- Job: the fixed journal in a front suspension joint of a delivery vehicle. The joint swings or steers on it.
- It stands between two fork plates 64 mm apart. An M12 bolt of class 10.9 clamps the plates on its ends with up to 60 kN.
- Two bronze bushes, bored 20.06 mm, turn on it. With their boss they fill 63.4 mm of the gap. Between them is a free space 21 mm long, at mid-length.
- Grease comes out of the bolt at the middle of its grip and must reach that space.
- Radial load: up to 12 kN in a pothole, shared by both bushes.
- Grit and water may get past the bushes' ends.
- Thirty a year.

The sleeve has two duties: it takes the bolt's clamp, so that the fork can't pinch the bushes, and it gives them a hard surface.

Its length is the full 64 mm, which leaves the boss and bushes 0.6 mm of end play. The bore is 12.2 mm with 0.5 mm lead-ins. At the ends the ring is 19.97 mm outside and 13.2 inside, or 176 mm², so 60 kN presses with 340 MPa. Mild steel would yield; hardened 42CrMo4 does not, and grit marks it less.

It is turned from bar, cross-drilled, hardened and then ground to 19.97 mm, which leaves 0.09 mm in the bushes for grease. One 3 mm hole through the wall at mid-length opens into the space between them.

CAD program (OpenSCAD, mm):

```openscad
// Kingpin sleeve.

$fn = 96;

EAR_GAP = 64;
PIVOT_D = 20;
PIVOT_HOLE = 12.2;
GREASE_WAY = 3;

// A piece turned about z from corners [diameter, z].
module turned(profile) {
    rotate_extrude()
        polygon([for (p = profile) [p[0] / 2, p[1]]]);
}

// A plain ring with a lead-in at each end of its bore.
module sleeve(outside, bore, length, lead = 0.5) {
    turned([
        [bore + 2 * lead, 0],
        [outside, 0],
        [outside, length],
        [bore + 2 * lead, length],
        [bore, length - lead],
        [bore, lead]
    ]);
}

length = EAR_GAP;
stock = 0;

difference() {
    sleeve(PIVOT_D - 0.03 + stock, PIVOT_HOLE, length);
    translate([stock, 0, length / 2])
        rotate([0, 90, 0])
            cylinder(h = PIVOT_D / 2, d = GREASE_WAY);
}
```
